This is the bottom half of a ball launcher's housing, which tilts by 15 to 50 degrees between two steel plates 125 mm apart; their top edges, 15.5 mm above its studs, are the stops. From the point between the two throwing wheels, on the plane where the halves meet, its M6 clamp studs are 17 mm back and 32 down; the ball track stands on two feet 47.5 mm to each side, 55 back and 20 down, and brings up to 132 N of recoil. The 71 mm wheels sit 70 mm to each side, half of their 20 mm width below the joint. Inside lie a 68 × 37 × 19 mm battery and, above it, a 108 × 50 mm board with screws 39.5 mm to each side, 107 and 147 back, and a USB-C socket at the rear. A 90.4 mm front opening holds a muzzle. A 3 mm aerial leaves through the floor, 45 mm to the right (seen from the front) and 24 back, in a rubber grommet for a 5 mm hole in a 1.5 mm panel. Rain enters with the balls; 5,000 a year.

One ABS moulding with 2.2 mm walls holds everything, so the battery, nuts, board and track all drop in from above.

The case is 122 mm wide and goes between the plates. Round pads stand out at the studs and carry rubber washers. Behind each is a pocket of ribs for a square M6 nut, so steel takes the clamp thread. The wheel pods reach out over the plates, and their flat undersides serve as tilt stops.

The recoil arrives high above the floor, where a lone boss would bend. I tie each foot's boss to the side wall with a long rib and three cross ribs.

Water leaves through nine floor slots. A wall behind the middle five, 100 mm back, keeps the track's drips from the electronics, and three drains lie in the rear corner, which is lowest at every tilt. The keel has its own.

A tongue on the rim centres the upper half, and six lugs take its screws from below.

The model, in build123d:

```python
"""Lower shell."""

import math
from functools import cache
from build123d import *

TUBE = 25
RAIL_X = 77.5
PLATE_T = 2.5
PLATE_X = RAIL_X - TUBE / 2 - PLATE_T / 2
WALL = 2.2
DRAFT = 1
EDGE_R = 3.2
WHEEL_X = 70
POD_R = 46.5
POD_H = 16.5
TOWER_R = 24
TOWER_H = 70
NUB_R = 10
NUB_H = 76
NUB_TAPER = 25
TOWER_BLEND = 3
HOOD_H = 84
LEDGE_H = 24.5
HOOD_FACETS = (((0, -59.5, 0), 0, 1.5), ((0, -58, 57), 0, 25), ((41, -59, 25), 47, 2), ((60, 0, 25), 90, 15), ((0, -20, 0), 180, 2))
BODY_FACETS = (((0, -40, 0), 0, 1.5), ((68, 0, 22), 90, 17.5), ((0, 44, 0), 180, 3))
LEDGE_FACETS = (((0, -61, 0), 0, DRAFT), ((45, -60, 0), 47, DRAFT), ((66, 0, 0), 90, DRAFT), ((0, -20, 0), 180, DRAFT))
NOSE_R = 49.5
NOSE_Y = -64
NOSE_END = (-45, 12)  # in the upper shell, in the lower
NECK_R = 48.5
NECK_H = 106
CASE_W = 122
CASE_Y = (2, 155)  # its front and rear ends
CASE_R = 10
CASE_DEEP = 47
DECK_H = 42
KEEL = (25, 65, 52.5)  # wide, long, deep: room for the screws under the barrel
REVEAL = 0.5  # groove along the shells' seam
LIP = (1, 1.5)  # tongue between the shells: wide, high
LUG_R = 4.6
LUG_H = 10
LUG_OUT = 3.5
LUG_ANGLE = 50
LUG_WEB = 3
REAR_LUG_X = 35
PILOT = 2.3  # for 2.9 tapping screws
CLEAR = 3.2
BOSS_D = 6.2
SCREW_L = 9.5
PIVOT = (17, -32)  # y, z
PIVOT_HOLE = 6.3
PIVOT_PAD_R = 12
FRICTION_T = 1.5  # rubber between pad and plate
PIVOT_PAD_X = PLATE_X - PLATE_T / 2 - 0.9 * FRICTION_T
NUT_AF, NUT_H = 10, 5.2  # DIN 557 M6
NUT_SEAT_X = 58.2
RIB = 1.5
VENT = (2.5, 30)
VENT_GRID = (7, 9)  # pitch, count
SPLASH_Y = 100  # the wall that keeps the track's drips from battery and board
SPLASH_TOP = -11.5
DRAIN = (10, 3)
DRAINS_X = (-26, 0, 26)  # in the rear corner, the lowest place at every elevation
AERIAL_AT = (45, 24)
RIM_R = 45.2  # the shells' opening
MUZZLE_END = -52
COLLAR_Z = (101, 128)
EAR_R = 54.5
EAR_ANGLE = 33
COLUMN_R = 6.6
STAR_AT = (30, 45)  # y, z of the feed star, the centre of the bend
BEND_R = STAR_AT[1]
NECK_Y = STAR_AT[0] + BEND_R
FOOT_AT = (47.5, 55, -20)
FOOT_BOX_L = 28
GROMMET_HOLE = 5  # hole in the panel
GROMMET_T = 1.5  # panel thickness
GROMMET_OD = 8  # flange diameter
PACK = (68, 37, 19)
PACK_Y = 126
PACK_PLAY = 0.6  # on each side
FLOOR_Z = WALL - CASE_DEEP
BOARD_T = 1.6
MAIN_BOARD_Z = -22.5
MAIN_BOARD_Y = 127
MAIN_SCREW = (39.5, 20)
USB_CUT = (13, 7)  # takes the grip of a USB-C plug
LOW = Align.CENTER, Align.CENTER, Align.MIN
HIGH = Align.CENTER, Align.CENTER, Align.MAX
NECK = Pos(0, NECK_Y, 0)


def polar(radius, degrees):
    return radius * math.cos(math.radians(degrees)), radius * math.sin(math.radians(degrees))


def slope(degrees):
    return math.tan(math.radians(degrees))


def drafted(sketch, height, edge=0.0):
    """Stands on z = 0, with draft and a rounded top edge."""
    with BuildPart() as block:
        extrude(sketch, height, taper=DRAFT)
        if edge:
            fillet(block.faces().sort_by(Axis.Z)[-1].edges(), edge)
    return block.part


def post(radius, height, edge=0.0):
    with BuildPart() as cone:
        Cone(radius, radius - height * slope(DRAFT), height, align=LOW)
        if edge:
            fillet(cone.edges().sort_by(Axis.Z)[-1], edge)
    return cone.part


def faceted(facets, height, inset, edge):
    with BuildPart() as block:
        Box(4 * WHEEL_X, 4 * WHEEL_X, height - inset, align=LOW)
        for point, facing, lean in facets:
            level, up = polar(1, lean)
            out, forward = polar(level, facing)[::-1]
            for side in (1, -1)[:1 + bool(facing % 180)]:
                split(bisect_by=Plane((side * point[0], *point[1:]), z_dir=(side * out, -forward, up)).offset(-inset), keep=Keep.BOTTOM)
        fillet([e for e in block.edges() if e.center().Z > 0.1], edge)
    return block.part


def nose(end, inset):
    """The half round in which the muzzle sits."""
    with BuildPart() as round_:
        with BuildSketch():
            Polygon((0, NOSE_Y + inset - 2), (RIM_R - 5, NOSE_Y + inset - 0.8), (NOSE_R - inset, NOSE_Y + inset + 0.6), (NOSE_R - inset, end - inset - 2), (0, end - inset), align=None)
        revolve(axis=Axis.Y, revolution_arc=-180)
    return round_.part


def shared_body(inset, case_high, nose_end):
    """What both shells have: the two pods in one slab, the nose and the case behind."""
    edge = EDGE_R - inset
    with BuildSketch() as pods:
        SlotCenterToCenter(2 * WHEEL_X, 2 * (POD_R - inset))
    with BuildSketch() as case:
        with Locations((0, sum(CASE_Y) / 2)):
            RectangleRounded(CASE_W - 2 * inset, CASE_Y[1] - CASE_Y[0] - 2 * inset, CASE_R - inset)
    with BuildPart() as body:
        add(drafted(pods.sketch, POD_H - inset, edge))
        add(drafted(case.sketch, case_high - inset, edge + 1))
        add(nose(nose_end, inset))
    return body.part


def tower(inset):
    """Over a wheel's motor: blended into the pod, with a tapered nub on top."""
    blend, foot, top, nub_top = TOWER_BLEND + inset, POD_H - inset, TOWER_H - inset, NUB_H - inset
    wall = lambda z: (TOWER_R - inset - z * slope(DRAFT), z)
    nub = lambda z: (NUB_R - inset / math.cos(math.radians(NUB_TAPER)) - (z - TOWER_H) * slope(NUB_TAPER), z)
    toe = (wall(foot)[0] + blend, foot - 0.1)
    with BuildPart() as body:
        with BuildSketch(Plane.XZ) as profile:
            with BuildLine():
                Polyline(wall(foot + blend), wall(top), nub(top), nub(nub_top), (0, nub_top), (0, 1), (toe[0], 1), toe)
                RadiusArc(toe, wall(foot + blend), 1.2 * blend)
            make_face()
            for corner in (wall(top), nub(nub_top)):
                fillet(profile.vertices().sort_by_distance((*corner, 0))[0], EDGE_R - inset - 0.5)
        revolve(axis=Axis.Z)
    return body.part


def ear_places():
    return [NECK * Rot(0, 0, 90 + side * EAR_ANGLE) * Pos(EAR_R, 0, 0) for side in (1, -1)]


@cache
def upper_body(inset=0.0):
    """The upper shell as a solid; with inset, the room inside it."""
    edge = EDGE_R - inset
    with BuildSketch() as column:
        with Locations((-COLUMN_R, 0)):
            SlotCenterToCenter(2 * COLUMN_R, 2 * (COLUMN_R + 1.8 - inset))
    with BuildPart() as body:
        add(shared_body(inset, DECK_H, NOSE_END[0]))
        add(faceted(LEDGE_FACETS, LEDGE_H, inset, 0.8))
        add(faceted(BODY_FACETS, HOOD_H, inset, edge - 0.5))
        add(faceted(HOOD_FACETS, HOOD_H, inset, edge - 0.5))
        with Locations((WHEEL_X, 0), (-WHEEL_X, 0)):
            add(tower(inset))
        with Locations(NECK):
            add(post(NECK_R - inset, NECK_H + inset))
        with Locations(*ear_places()):  # columns for the collar's screws
            add(drafted(column.sketch, COLLAR_Z[0] - inset))
    return body.part


@cache
def lower_body(inset=0.0):
    with BuildSketch() as keel:
        RectangleRounded(KEEL[0] - 2 * inset, KEEL[1] - 2 * inset, 5 - inset)
    with BuildPart() as body:
        add(shared_body(inset, CASE_DEEP, NOSE_END[1]))
        add(drafted(keel.sketch, KEEL[2] - inset, EDGE_R - inset))
        add(faceted(LEDGE_FACETS, POD_H - EDGE_R, inset, 0.8))
        mirror(about=Plane.XY, mode=Mode.REPLACE)
    return body.part


def lug_places():
    """The screws that close the shells; x points away from the wall."""
    pods = [Pos(side * WHEEL_X, 0, 0) * Rot(0, 0, 90 - side * (90 + way * LUG_ANGLE)) * Pos(POD_R + LUG_OUT, 0, 0) for side in (1, -1) for way in (1, -1)]
    return pods + [Pos(side * REAR_LUG_X, CASE_Y[1] + LUG_OUT, 0) * Rot(0, 0, 90) for side in (1, -1)]


def lug():
    with BuildSketch() as outline:
        with Locations((-LUG_OUT / 2, 0)):
            SlotCenterToCenter(LUG_OUT, 2 * LUG_R)
    return drafted(outline.sketch, LUG_H, 1)


def lip(play):
    """The tongue on the lower shell's rim; with play, its rebate in the upper one."""
    with BuildPart() as rim_:
        inside = Face(upper_body(WALL).faces().sort_by(Axis.Z)[0].outer_wire())
        with BuildSketch():
            add(offset(inside, LIP[0] + play, mode=Mode.PRIVATE))
            add(offset(inside, -1 if play else 0.05, mode=Mode.PRIVATE), mode=Mode.SUBTRACT)
            with Locations((0, MUZZLE_END + 6)):
                Rectangle(2 * (WHEEL_X - 10), -NOSE_Y, align=(Align.CENTER, Align.MAX), mode=Mode.SUBTRACT)
        extrude(amount=LIP[1] + play, dir=(0, 0, 1))
    return rim_.part


def reveal():
    with BuildPart() as groove:
        inside = Face(upper_body(WALL).faces().sort_by(Axis.Z)[0].outer_wire())
        with BuildSketch():
            add(offset(inside, 2 * WALL, mode=Mode.PRIVATE))
            add(offset(inside, WALL - REVEAL, mode=Mode.PRIVATE), mode=Mode.SUBTRACT)
            Rectangle(2 * NOSE_R + 1, -4 * NOSE_Y, align=(Align.CENTER, Align.MAX), mode=Mode.SUBTRACT)
        extrude(amount=REVEAL, dir=(0, 0, -1))
    return groove.part


def muzzle_opening():
    return Solid.make_cylinder(RIM_R, 4 * WALL, Plane.XZ.offset(-NOSE_Y - 2 * WALL))


def board_screws():
    return [(x * MAIN_SCREW[0], MAIN_BOARD_Y + y * MAIN_SCREW[1]) for x in (1, -1) for y in (1, -1)]


def rib(length, height, thick=RIB):
    """Along x, standing on z = 0."""
    with BuildPart() as blade:
        with BuildSketch():
            Rectangle(length, thick + height * slope(0.6))
        extrude(amount=height, taper=0.6)
    return blade.part


def boss_places():
    """The tops of the bosses under the main board and the track's feet."""
    return [*[(x, y, MAIN_BOARD_Z) for x, y in board_screws()], *[(side * FOOT_AT[0], *FOOT_AT[1:]) for side in (1, -1)]]


def nut_pocket():
    """On the right wall: the nut drops in from above, between two ribs, onto a third; a finger of the track then shuts it in."""
    high, back = PIVOT[1] + NUT_AF / 2 - FLOOR_Z, NUT_SEAT_X - NUT_H - 0.6
    with BuildPart() as pocket:
        for way in (1, -1):
            with Locations((back + 3, PIVOT[0] + way * (NUT_AF / 2 + 0.3 + RIB / 2), FLOOR_Z)):
                add(rib(9, high))
            with Locations(Pos(back - RIB / 2, PIVOT[0] + way * (NUT_AF / 2 + 0.1), FLOOR_Z) * Rot(0, 0, 90)):
                add(rib(3, high))
        with Locations((back + 4, PIVOT[0], FLOOR_Z)):
            add(rib(7, PIVOT[1] - NUT_AF / 2 - FLOOR_Z))
    return pocket.part


def foot_box():
    """On the right wall: a long rib through the foot's boss and three ties make a box that takes the recoil."""
    (x, y, top), wall = FOOT_AT, CASE_W / 2 - WALL + 0.5
    high = top - 1.5 - FLOOR_Z
    with BuildPart() as box:
        with Locations(Pos(x, y, FLOOR_Z) * Rot(0, 0, 90)):
            add(rib(FOOT_BOX_L + RIB + 1, high))
        with Locations(((x + wall) / 2, y, FLOOR_Z - 0.3)):
            with GridLocations(0, FOOT_BOX_L / 2, 1, 3):
                add(rib(wall - x, high - 0.5, RIB - 0.2))
    return box.part


def splash_wall():
    """Behind the middle five vents, which drain it; two cheeks keep the water over them."""
    half, cheek = 2.5 * VENT_GRID[0], VENT[1] / 2
    with BuildPart() as wall:
        with Locations((0, SPLASH_Y, FLOOR_Z)):
            add(rib(2 * half + 2 * RIB, SPLASH_TOP - FLOOR_Z))
        with Locations(*[Pos(side * half, SPLASH_Y - cheek / 2, FLOOR_Z) * Rot(0, 0, 90) for side in (1, -1)]):
            add(rib(cheek, cheek))
    return wall.part


def usb_place():
    return Pos(0, CASE_Y[1], MAIN_BOARD_Z + BOARD_T + 1.6) * Rot(90, 0, 0)


def across(x, y, z, side=1):
    """A place on the right (1) or left (-1) half whose z points outward."""
    return Plane((side * x, y, z), x_dir=(0, 1, 0), z_dir=(side, 0, 0)).location


with BuildPart() as shell:
    add(lower_body())
    add(reveal(), mode=Mode.SUBTRACT)
    with Locations(*[place * Rot(180, 0, 0) for place in lug_places()]):
        add(lug())
    with Locations(*[across(PIVOT_PAD_X, *PIVOT, side) for side in (1, -1)]):
        Cone(PIVOT_PAD_R + 0.2, PIVOT_PAD_R, 6, align=HIGH)  # carries the friction washer
    add(lower_body(WALL), mode=Mode.SUBTRACT)
    add(lip(0))
    add(muzzle_opening(), mode=Mode.SUBTRACT)
    with Locations(*lug_places()):
        Cylinder(CLEAR / 2, LUG_WEB, align=HIGH, mode=Mode.SUBTRACT)
        with Locations((0, 0, -LUG_WEB)):
            Cone(3.1, 2.95, LUG_H, align=HIGH, mode=Mode.SUBTRACT)
    add([foot_box(), foot_box().mirror(Plane.YZ), splash_wall()])
    for x, y, top in boss_places():
        with Locations((x, y, top)):
            Cone(BOSS_D / 2 + 0.3, BOSS_D / 2, top - FLOOR_Z, align=HIGH)
            Cylinder(PILOT / 2, SCREW_L - 0.5, align=HIGH, mode=Mode.SUBTRACT)
        with Locations((x, y, -CASE_DEEP)):
            Cone(2, 1.7, top + CASE_DEEP - SCREW_L - 1, align=LOW, mode=Mode.SUBTRACT)
    for way in (1, -1):  # the battery's bay
        with Locations((0, PACK_Y + way * (PACK[1] / 2 + PACK_PLAY + RIB / 2), FLOOR_Z)):
            add(rib(PACK[0] / 2, PACK[2] / 2))
        with Locations(Pos(way * (PACK[0] / 2 + PACK_PLAY + RIB / 2), PACK_Y + 5, FLOOR_Z) * Rot(0, 0, 90)):
            add(rib(PACK[1] / 2, PACK[2] / 2))
    add([nut_pocket(), nut_pocket().mirror(Plane.YZ)])
    with Locations(*[Pos(side * NUT_SEAT_X, *PIVOT) * Rot(0, side * 90, 0) for side in (1, -1)]):
        with Locations((0, 0, -0.2)):
            Cylinder(PIVOT_HOLE / 2, 6, align=LOW, mode=Mode.SUBTRACT)
    with Locations((0, SPLASH_Y - RIB + 0.4 - VENT[1] / 2, -CASE_DEEP)):
        with GridLocations(VENT_GRID[0], 0, VENT_GRID[1], 1):
            Box(*VENT, 3 * WALL, mode=Mode.SUBTRACT)
    with Locations(*[(x, CASE_Y[1] - 2 * WALL - DRAIN[1] / 2 + 0.4, -CASE_DEEP) for x in DRAINS_X], (0, KEEL[1] / 2 - 2 * WALL - DRAIN[1] / 2, -KEEL[2])):
        Box(*DRAIN, 3 * WALL, mode=Mode.SUBTRACT)
    with Locations((*AERIAL_AT, -CASE_DEEP)):
        Cylinder(GROMMET_HOLE / 2, 3 * WALL, mode=Mode.SUBTRACT)
        Cylinder(GROMMET_OD / 2 + 1, 2 * (WALL - GROMMET_T), mode=Mode.SUBTRACT)  # thins the floor to the grommet's groove
    for side in (1, -1):  # they tie the rear bosses to the wall
        with Locations(Pos(side * MAIN_SCREW[0], CASE_Y[1] - WALL - 1.6, FLOOR_Z) * Rot(0, 0, 90)):
            add(rib(4.4, MAIN_BOARD_Z - FLOOR_Z - 1, 1.2))
    with BuildSketch(usb_place()):
        RectangleRounded(*USB_CUT, 2)
    extrude(amount=2 * WALL, both=True, mode=Mode.SUBTRACT)

result = shell.part
```
